We need the middle body of a self-cooled servo motor, 5,000 a year. It holds the stator, joins two end shields and helps pass about 240 W to 40 °C air.

Datum: front joint face, on the shaft axis, y up.
- The shields' joint faces are 194 mm apart. Each shield has a 130.96 mm spigot, 9 mm long, with an O-ring 132 mm across.
- Stator pack: 130.2 mm across, from 30 to 159.5 mm behind the datum. Coil insulation is 125 mm across in front of it and 129.5 behind.
- M5 screws reach up to 15 mm in: at the front at (±64.5, ±36) and (±36, ±64.5), at the rear at (±64.5, ±36).
- 3 mm dowels: front (27, −66), rear (36, −64.5).
- Stay within 142 mm square. Four M10 screws on a 165 mm circle, on the diagonals, need a clear way from behind for 18 mm washers and a key.

The stator reacts 69 Nm at peak. Joints must be splash-tight.

The section can stay constant over the whole length, so I extrude it in 6063-T6. A casting with 1.2° of draft would lose 4 mm of wall over 194 mm.

The stator seat is bored to 130 mm, which gives 0.2 mm of interference. Heating to 160 °C opens the bore by 0.43 mm, so the pack drops in and then holds without a key. The extruded 127 mm bore is left in front of the seat as a shoulder, so the pack stops at 30 mm.

Channels with R26 roots run down the corners, 70.7 mm from the axis at their deepest. A washer reaches in to 82.5 − 9 = 73.5 mm, so it clears by 2.8 mm. At least 5.7 mm of wall remains round the stator.

Both ends are bored to 131 mm for the spigots, with 20° mouths opening to 133 mm so that the O-rings slide in uncut. The M5 threads are 17 mm deep, and the dowel holes are reamed 6 mm deep.

The part in build123d (millimetres):

```python
"""Housing. Extruded and bored; the stator stops on the shoulder that the boring leaves. Origin: its front face."""

from math import acos, cos, radians, sin, tan
from build123d import *

SIDE = 142
FLAT = 83  # each side, between two corner channels
CHANNEL_LEAN, CHANNEL_R, EDGE_R = 10, 26, 1
SHIELD_LEN = 17
HOUSING_LEN = 194
TIE_X, TIE_Y = 64.5, 36  # the M5 screws that hold the shields
EDGE_BREAK = 0.3  # on the cut edges of front shield and housing
TAP_DRILL = {3: 2.5, 4: 3.3, 5: 4.2, 8: 6.8}
REGISTER_D = 131
SPIGOT_LEN = 9
MOUTH_D, MOUTH_LEN = 133, 2.8  # the housing's 20 degree lead-in for the rings
FRONT_DOWEL, REAR_DOWEL = (27, -66), (36, -64.5)  # the rear one meets solid metal in the rear shield
DOWEL_D = 3
DOWEL_IN = 6
EXTRUDED_BORE, STATOR_SEAT = 127, 130
TIE_THREAD, TIE_DRILL = 17, 20
SHEET, SHEETS = 0.35, 370
STACK = SHEET * SHEETS
Z_HOUSING = -SHIELD_LEN
Z_STACK = -47
Z_STACK_END = Z_STACK - STACK
Z_REGISTER = Z_HOUSING - SPIGOT_LEN - 0.5  # the floor of the front spigot's bore
DOWN = (0, 0, -1)
HANGING = (Align.CENTER, Align.CENTER, Align.MAX)
FLIP = Rot(180, 0, 0)
CORNERS = [(1, 1), (-1, 1), (-1, -1), (1, -1)]


def slope(length, angle):
    return length * tan(radians(angle))


REAR_TIES = [(i * TIE_X, j * TIE_Y) for i, j in CORNERS]
FRONT_TIES = REAR_TIES + [(i * TIE_Y, j * TIE_X) for i, j in CORNERS]


def bend(before, corner, after, r):
    """Where an arc of radius r that rounds the corner begins and ends, and the way it heads there."""
    come, go = (corner - before).normalized(), (after - corner).normalized()
    reach = r * tan(acos(come.dot(go)) / 2) if r else 0
    return (corner - come * reach, come), (corner + go * reach, go)


def stations(corners):
    """Points and headings along a line through corners (point, radius): its ends, and both ends of each bend."""
    points = [point for point, _ in corners]
    bends = [end for k in range(1, len(points) - 1) for end in bend(*points[k - 1:k + 2], corners[k][1])]
    return [(points[0], (points[1] - points[0]).normalized()), *bends, (points[-1], (points[-1] - points[-2]).normalized())]


def line_through(marks):
    """Straights and tangent arcs in turn, from station to station."""
    steps = [(k, a, way, b) for k, ((a, way), (b, _)) in enumerate(zip(marks, marks[1:])) if (b - a).length > 1e-6]
    return Wire([Edge.make_tangent_arc(a, way, b) if k % 2 else Edge.make_line(a, b) for k, a, way, b in steps])


def shape(corners, plane=Plane.XY):
    """A polygon through corners (x, y) or (x, y, radius)."""
    loop = [(Vector(c[0], c[1]), c[2] if len(c) > 2 else 0) for c in corners]
    marks = stations([loop[-1], *loop, loop[0]])[1:-1]
    face = Face(line_through([marks[-1], *marks]))
    return plane * (face if face.normal_at().Z > 0 else -face)


def lathe(corners):
    """Half a section (r, z), to revolve about z."""
    return shape(corners, Plane.XZ)


def tapped(size, thread, drill, sink=True):
    """Half the section of a blind tapped hole that goes down from z = 0."""
    r, core = size / 2, TAP_DRILL[size] / 2
    mouth = [(r + 0.3, 0), (r, -0.3)] if sink else [(r, 0)]
    return [(0, 0), *mouth, (r, -thread), (core, -thread), (core, -drill), (0, -drill - slope(core, 31))]


def drilled(d, depth):
    """Half the section of a blind, chamfered hole that goes down from z = 0."""
    return [(0, 0), (d / 2 + 0.3, 0), (d / 2, -0.3), (d / 2, -depth), (0, -depth - slope(d / 2, 31))]


def reamed(d, depth):
    """The same, with the pilot drill's hole running on under the reamer's."""
    pilot = d / 2 - 0.1
    return [*drilled(d, depth)[:-1], (pilot, -depth), (pilot, -depth - 1), (0, -depth - 1 - slope(pilot, 31))]


def solid_of(corners):
    """What half a section (r, z) sweeps about z."""
    with BuildPart() as p:
        revolve(lathe(corners), Axis.Z)
    return p.part


def channels(inset=0):
    """The four corner channels, which leave room for the mounting screws and their key."""
    lean, far = radians(CHANNEL_LEAN), SIDE / 2 + 5
    root = (FLAT / 2 + SIDE / 2 * tan(lean)) / (1 + tan(lean)) - inset / (cos(lean) + sin(lean))
    mouth = root - (far - root) * tan(lean)
    one = shape([(root, root, CHANNEL_R + inset), (far, mouth), (far, far), (mouth, far)])
    return [one.rotate(Axis.Z, 90 * k) for k in range(4)]


def outline(inset=0):
    """The body's section."""
    with BuildSketch() as sk:
        with Locations((0, inset / 2)):
            Rectangle(SIDE - 2 * inset, SIDE - inset)
        add(channels(inset), mode=Mode.SUBTRACT)
        fillet([v for v in sk.vertices() if max(abs(v.X), abs(v.Y)) > SIDE / 2 - 1], EDGE_R)
    return sk.face()


register, seat, rough = REGISTER_D / 2, STATOR_SEAT / 2, EXTRUDED_BORE / 2
shoulder, seat_end, depth = Z_STACK - Z_HOUSING, Z_STACK_END - Z_HOUSING - 1, Z_HOUSING - Z_REGISTER
with BuildPart() as p:
    Box(SIDE, SIDE, HOUSING_LEN, align=HANGING)
    chamfer(p.edges().filter_by(Plane.XY), EDGE_BREAK)  # the flats' ends; the channels run on flush in both shields
    extrude(outline(), HOUSING_LEN, dir=DOWN, mode=Mode.INTERSECT)
    revolve(lathe([
        (0, 0), (MOUTH_D / 2, 0), (register, -MOUTH_LEN), (register, -depth), (rough, -depth),
        (rough, shoulder), (seat, shoulder), (seat, seat_end), (register, seat_end - 2),
        (register, MOUTH_LEN - HOUSING_LEN), (MOUTH_D / 2, -HOUSING_LEN), (0, -HOUSING_LEN)]), Axis.Z, mode=Mode.SUBTRACT)
    for face, ties, dowel_at in ((Location(), FRONT_TIES, FRONT_DOWEL), (Pos(0, 0, -HOUSING_LEN) * FLIP, REAR_TIES, REAR_DOWEL)):
        with Locations([Pos(x, y) * face for x, y in ties]):
            add(solid_of(tapped(5, TIE_THREAD, TIE_DRILL)), mode=Mode.SUBTRACT)
        with Locations(Pos(*dowel_at) * face):
            add(solid_of(reamed(DOWEL_D, DOWEL_IN)), mode=Mode.SUBTRACT)

result = p.part
```
